Job: join the motor's magnets to the gear's input in a robot's shoulder drive, 9 N m at up to 2,700 rpm, 300 a year. Distances run back from the gear input's end face. The input offers a Ø70 mm pilot, 7.6 long, and six M4 threads on Ø61, about 7 deep. The magnet ring, bore 72, is bonded from 8 to 63; the stator's windings leave Ø89 free around the shaft. A 40 × 52 × 7 ball bearing sits from 73 to 80. A brake disc, from 85 to 107, and an encoder ring, from there to 113, share a Ø39.5 bore with two flats 37.5 apart. Another encoder ring, turning at a different speed, starts at 115. A Ø32 wire tube passes through the middle and must not touch. The drive is sealed, with only a film of grease.

Everything sits on one axis, so I turn the shaft from C45 bar and grind only the bearing journal, to 40.01 mm. It is blackened against rust.

The bore is 34, 1 mm clear of the wire tube all round. A Ø77 head fits 3 mm over the gear's pilot and stops the magnet ring. The drum behind it is Ø71.95, which leaves room for glue. The six M4 screws go through the drum; counterbores 25 deep bring their heads forward, so M4 × 45 is long enough and still has 6 mm of thread.

A Ø43.2 shoulder locates the bearing. Behind it the shaft drops to Ø39.45, with flats 37.45 across for brake and encoder. The wall at the flats is 1.7 mm, yet 9 N m makes only about 3 MPa of shear there. The shaft ends at 113, 2 mm before the other ring.

The part in CadQuery (millimetres):

```python
"""Rotor shaft 50. The gear input's end face lies at z = -54, and distances back from it run toward -z."""

import cadquery as cq

FIT = 0.05  # comes off a spigot in a turned seat
BOND = 0.05  # glue line of stators, rotors and wire tubes
LEAD_IN = 0.3  # chamfer on turned edges
K5 = 0.01  # added to a ground bearing seat
CLEAR = {4: 4.5}
COUNTERBORE = {4: 7.6}

screw = 4
drum = 72  # the rotor's bore
winding = 6.5  # overhang of the end windings
collar = 8  # from the gear's input end to the stack
journal = 40  # rear bearing, bore
shaft_bore = 34
flats = 37.5  # across the flats that drive the brake
brake_length = 22
BEARING_WIDTH = 7
REAR_PLATE = 8
REAR_SPIGOT = 3
RING_WIDTH = 6
INPUT_PILOT = 3

input_end = -54
in_d = 70
in_pcd = 61
stack = 55  # the motor's laminations
in_sink = 25  # counterbores for the rotor shaft screws

stack_top = input_end - collar
stack_end = stack_top - stack
drum_end = stack_end - 1
case_end = stack_end - winding - 6.5
plate_back = case_end - REAR_PLATE
brake_back = plate_back - brake_length
shaft_end = brake_back - 1 - RING_WIDTH

top = input_end + INPUT_PILOT
race = case_end + REAR_SPIGOT
pilot_r = in_d / 2
head_r = drum / 2 + 2.5
drum_r = (drum - BOND) / 2
shoulder_r = 0.54 * journal
journal_r = (journal + K5) / 2
tail_r = (journal - 0.5 - FIT) / 2
bore_r = shaft_bore / 2

# half section, with a lead-in chamfer on each square outside corner
section = [
    (pilot_r, top - LEAD_IN),
    (pilot_r + LEAD_IN, top),
    (head_r - LEAD_IN, top),
    (head_r, top - LEAD_IN),
    (head_r, stack_top + LEAD_IN),
    (head_r - LEAD_IN, stack_top),
    (drum_r, stack_top),
    (drum_r, drum_end + LEAD_IN),
    (drum_r - LEAD_IN, drum_end),
    (shoulder_r, drum_end),
    (shoulder_r, race + LEAD_IN),
    (shoulder_r - LEAD_IN, race),
    (journal_r, race),
    (journal_r, race - BEARING_WIDTH - 0.5),
    (tail_r, race - BEARING_WIDTH - 1.5),
    (tail_r, shaft_end + LEAD_IN),
    (tail_r - LEAD_IN, shaft_end),
    (bore_r + LEAD_IN, shaft_end),
    (bore_r, shaft_end + LEAD_IN),
    (bore_r, input_end - LEAD_IN),
    (bore_r + LEAD_IN, input_end),
    (pilot_r, input_end),
]

shaft = cq.Workplane("XZ").polyline(section).close().revolve(360, (0, 0), (0, 1))

# rotor shaft screws, sunk from the rear
shaft = (
    shaft.copyWorkplane(cq.Workplane("back", origin=(0, 0, drum_end)))
    .polarArray(in_pcd / 2, 0, 360, 6)
    .cboreHole(CLEAR[screw], COUNTERBORE[screw], in_sink)
)

# flats for the brake's hub
flat_x = (flats - FIT) / 2 + 2
flat_cuts = (
    cq.Workplane("XY", origin=(0, 0, plate_back - 1))
    .pushPoints([(-flat_x, 0), (flat_x, 0)])
    .rect(4, journal)
    .extrude(shaft_end - plate_back)
)

result = shaft.cut(flat_cuts)
```
